A warning beacon has to stand level at the top left corner of a robot's rear cover, but that corner is cut off at a slope.

- Datum: the line where the cover's flat top ends and the slope begins.
- The slope falls 49 mm over 40 mm outward. It ends 39 mm outward, where an edge of 8 mm radius turns down into the cover's side. It is ABS, 4 mm thick, and may carry this part.
- Beacon: 74 mm across, 80 g, with a self-adhesive foam foot. Its middle is 14 mm outward of the datum, its foot level with the flat top.
- Its lead leaves the middle of the foot, and enters the cover through a hole in the slope below.
- Stay within the bumper line, 93 mm outward.
- Visible from all sides; wiped with detergent.
- 500 a year.

The missing corner needs a wedge with a level top and a sloping back. A solid one would sink in the mould, so it is a shell with a 2.5 mm wall, open toward the slope. The open side lets the lead pass and is hidden once the shell is bonded on. ABS matches the cover and bonds well to it.

The top reaches 61 mm outward. It leaves at least 6 mm between the beacon and the outer edges, and stays well inside the bumper line. Seen from above, the outline tapers toward the front.

The mould opens outward and 13° upward. The top falls by 1° outward, which the beacon's foam foot takes up. All outer edges have a 4 mm radius. The 12 mm hole for the lead is drilled afterwards, because it does not lie along the mould's opening.

The lower wall meets the slope 35 to 37 mm outward, about 1 mm short of the rounded lower edge, so that it is bonded to the flat. With the underside 7 mm lower, this wall would end 41 mm outward, past that edge, and stand 0.6 to 2 mm off the cover, where detergent could get in.

The model, in FreeCAD:

```python
"""Beacon shelf, where it stands on the robot: x forward, y to the left (outward), z up from the floor. Beside the beacon, the datum lies at y = 229, z = 1181."""

import math
import FreeCAD as App
import Part
from FreeCAD import Vector

X = Vector(1, 0, 0)
Z = Vector(0, 0, 1)

GAP = 0.2
HEAD_TOP = 1181
BEACON_AT = (-45, 243)
HEAD_DRAFT = 1


def sketch(points, inset=0):
    """The face inside a closed outline, with its sides moved inward by inset."""
    face = Part.Face(Part.makePolygon(points + points[:1]))
    return face.makeOffset2D(-inset, join=2) if inset else face


def shelf_form(w=0):
    """The rounded block, with every face w under its skin."""
    plan = [(75, 200), (75, 222), (-8, 290), (-82, 290), (-96, 200)]
    front = [(255, 1131), (292, 1149), (292, HEAD_TOP - 1.2), (190, HEAD_TOP + 0.6)]  # the lower wall lands on the flat of the slope
    block = sketch([Vector(x, y, 1097) for x, y in plan], w).extrude(Z * 103)
    block = block.common(sketch([Vector(-200, y, z) for y, z in front], w).extrude(X * 400)).Solids[0]
    # the edges of the outer face and those that run back from its corners
    edges = [e for e in block.Edges if e.BoundBox.YMax > 290 - w - 0.1]
    return block.makeFillet(4 - w, edges)


shelf = shelf_form().cut(shelf_form(2.5))

# keep what lies outside the head's chamfer
normal = Vector(-math.tan(math.radians(HEAD_DRAFT)), 1, 40 / 49).normalize()
shelf = shelf.common(Part.makeCylinder(300, 100, Vector(-112, 268, 1132) + normal * GAP, normal))

shelf = shelf.cut(Part.makeCylinder(12 / 2, 6, Vector(*BEACON_AT, HEAD_TOP - 5), Z))

result = shelf
Part.show(result)
```
